- One sheet of a three-phase stepper motor's stator. The stack is 64 mm high within 0.25 mm and is also the motor's outer wall. About 2.5 million a year. The stack's last sheet is a separate part, with holes in place of the dimples, so that nothing stands out against the end casting.
- Rotor: 48.8 mm diameter, 50 teeth, air gap 0.1 mm. The stack's bore is honed in one pass.
- Coils: twelve, one to a pole, 53 turns of 0.5 mm wire. Each slot also takes a plastic sleeve up to 1.2 mm thick and a 1.4 mm lane for the winding needle.
- End castings, flush outside: 85 mm square, each corner relieved from 26.6 mm off the middle of a side to a root at (29.4, 29.4) from the axis.
- Four M4 tie screws on 45 × 75 mm; a 3 mm spring pin at (37.5, 22) at either end.
- Flux alternates at 500 Hz at 600 rpm.
- Both ends of the stack must be parallel, though strip is never evenly thick.

Flux at 500 Hz calls for thin electrical steel, and millions of sheets call for a stamping die: M400-50A, 0.5 mm. Four 2 mm dimples, pressed 0.25 mm deep, lock each sheet into the next, so the stack needs no weld.

The bore is stamped at 48.95 mm and the stack is then honed to 49 mm, which gives the air gap of 0.1 mm. A bore stamped at the finished 49 mm would leave nothing to hone: honing would add 0.05 mm to the diameter and widen the air gap to 0.125 mm. The end sheet is honed in the same pass, so its designer is asked for the same 48.95 mm.

Twelve poles stand 30 degrees apart, or 4 1/6 rotor pitches, which gives the three phases their offset. Each is 6.6 mm wide and has four teeth at 7.05 degrees, a little under the rotor's 7.2, against cogging. The grooves between them are 2 mm wide at the mouth. Their flanks lean by 15 degrees, so a tooth widens toward the root, where it carries the most flux. Behind the slots 6.2 mm of yoke remains at the flat sides, well over half a pole.

The sheet is alike after half a turn, with a second pin hole opposite the first. Every other sheet can be stacked turned, which cancels the strip's wedge. The two side ears without a pin hole have windows that take out idle iron. There 3.2 mm of yoke remains between slot and window and 2.8 mm outside the window, together still well over half a pole.

CAD program (build123d, mm):

```python
"""Stator lamination."""

import math
from build123d import *

UP = (Align.CENTER, Align.CENTER, Align.MIN)
BODY = 85
RELIEF_START = 26.6  # where a relief leaves the flat side
RELIEF_ROOT = 29.4
EAR_R = 4.5
RELIEF_R = 6
TIE_PITCH = (45, 75)
TIE_HOLE_D = 4.5
BOND_AT = (37.5, 22)  # a spring pin earths the stack to each shield, and clocks it
BOND_PIN = (3, 20)
SHEET = 0.5
BORE_D = 49  # once the stack is honed
HONING = 0.05  # the bore is stamped so much smaller in diameter
POLES = 12
POLE_W = 6.6
POLE_TEETH = 4
POLE_TOOTH_PITCH = 7.05  # a little under the rotor's, against cogging
SHOE_BACK = 27  # from the axis, along the middle of a slot
SLOT_BACK = 36.4  # likewise
SLOT_MOUTH = 2.6
SLOT_R = 1.5
GROOVE_W = 2  # between the tips of two teeth
GROOVE_FLANK = 15  # a tooth widens toward its root, where it carries the most flux
GROOVE_R = 0.8
DIMPLE_D = 2  # interlocks one sheet with the next
DIMPLE_H = 0.25
STATOR_DIMPLES = (30, 78)
EAR_WINDOW = [(39.7, 10), (39.7, 24.3), (30.9, 26.2)]  # takes idle iron out of the two side ears that have no pin hole
POLE_ANGLES = [360 / POLES * k for k in range(POLES)]
SLOT_ANGLES = [angle + 180 / POLES for angle in POLE_ANGLES]
POLE_GROOVES = [POLE_TOOTH_PITCH * (k + 1 - POLE_TEETH / 2) for k in range(POLE_TEETH - 1)]


def turned(point, angle):
    """A point of the XY plane, turned about the axis."""
    c, s = math.cos(math.radians(angle)), math.sin(math.radians(angle))
    return point[0] * c - point[1] * s, point[0] * s + point[1] * c


def corners(pitch):
    """The four corners of a centred hole pattern."""
    return [(sx * pitch[0] / 2, sy * pitch[1] / 2) for sx, sy in ((1, 1), (-1, 1), (-1, -1), (1, -1))]


def lean(depth, angle):
    return depth * math.tan(math.radians(angle))


def body_corners():
    """The body's section as corners (x, y, radius), counter-clockwise."""
    quarter = [((BODY / 2, RELIEF_START), EAR_R), ((RELIEF_ROOT, RELIEF_ROOT), RELIEF_R), ((RELIEF_START, BODY / 2), EAR_R)]
    return [(*turned(point, 90 * k), r) for k in range(4) for point, r in quarter]


def rounded_polygon(points):
    """A sketch through corners (x, y, radius)."""
    with BuildSketch() as sketch:
        Polygon(*[p[:2] for p in points], align=None)
        for x, y, r in points:
            if r:
                fillet(sketch.vertices().sort_by_distance((x, y, 0))[0], r)
    return sketch.sketch


def body_section(inset=0):
    with BuildSketch() as sketch:
        add(rounded_polygon(body_corners()))
        if inset:
            offset(amount=-inset)
    return sketch.sketch


def slot_half_width(x, inset=0):
    """Half a slot's width, so far from the axis along its middle."""
    return lean(x, SLOT_ANGLES[0]) - (POLE_W / 2 + inset) / math.cos(math.radians(SLOT_ANGLES[0]))


def slot_corners(inset):
    """Of a winding slot that lies along +X, between two poles, their shoes and the yoke."""
    near, far = SHOE_BACK + inset, SLOT_BACK - inset
    return [(x, side * slot_half_width(x, inset)) for x, side in ((near, -1), (far, -1), (far, 1), (near, 1))]


def slot_section(inset=0, radius=SLOT_R):
    return rounded_polygon([(x, y, radius) for x, y in slot_corners(inset)])


def tooth_groove():
    """The groove between two teeth: its mouth lies at the origin, its round root toward +X."""
    apex = GROOVE_W / 2 / math.tan(math.radians(GROOVE_FLANK))
    beyond = GROOVE_W / 2 + lean(1, GROOVE_FLANK)
    return rounded_polygon([(apex, 0, GROOVE_R), (-1, beyond, 0), (-1, -beyond, 0)])


def stator_bore(bore=BORE_D):
    """The bore, with the mouths of the slots and the grooves between the poles' teeth."""
    with BuildSketch() as sketch:
        Circle(bore / 2)
        with PolarLocations(BORE_D / 2, POLES, SLOT_ANGLES[0]):
            RectangleRounded(7, SLOT_MOUTH, 0.5)
        with Locations([Rot(0, 0, pole + groove) * Pos(BORE_D / 2, 0) for pole in POLE_ANGLES for groove in POLE_GROOVES]):
            add(tooth_groove())
    return sketch.sketch


def ear_windows():
    return [rounded_polygon([(sx * x, sy * y, 1.5) for x, y in EAR_WINDOW[::sx * sy]]) for sx, sy in ((-1, 1), (1, -1))]


def stator_pin_holes():
    return [BOND_AT, turned(BOND_AT, 180)]


def stator_section():
    # Alike after half a turn: every other sheet is stacked so, which evens out the strip's thickness and keeps both shields square
    with BuildSketch() as sketch:
        add(body_section())
        add(stator_bore(BORE_D - HONING), mode=Mode.SUBTRACT)
        with PolarLocations(0, POLES, SLOT_ANGLES[0]):
            add(slot_section(), mode=Mode.SUBTRACT)
        with GridLocations(*TIE_PITCH, 2, 2):
            Circle(TIE_HOLE_D / 2, mode=Mode.SUBTRACT)
        with Locations(stator_pin_holes()):
            Circle(BOND_PIN[0] / 2, mode=Mode.SUBTRACT)
        add(ear_windows(), mode=Mode.SUBTRACT)
    return sketch.sketch


section = stator_section()
dimples = corners(STATOR_DIMPLES)
end = False

with BuildPart() as sheet:
    extrude(section, SHEET)
    with Locations(dimples):
        Cylinder(DIMPLE_D / 2, SHEET if end else DIMPLE_H, align=UP, mode=Mode.SUBTRACT)
        if not end:
            with Locations((0, 0, SHEET)):
                Cylinder(DIMPLE_D / 2, DIMPLE_H, align=UP)

result = sheet.part
```
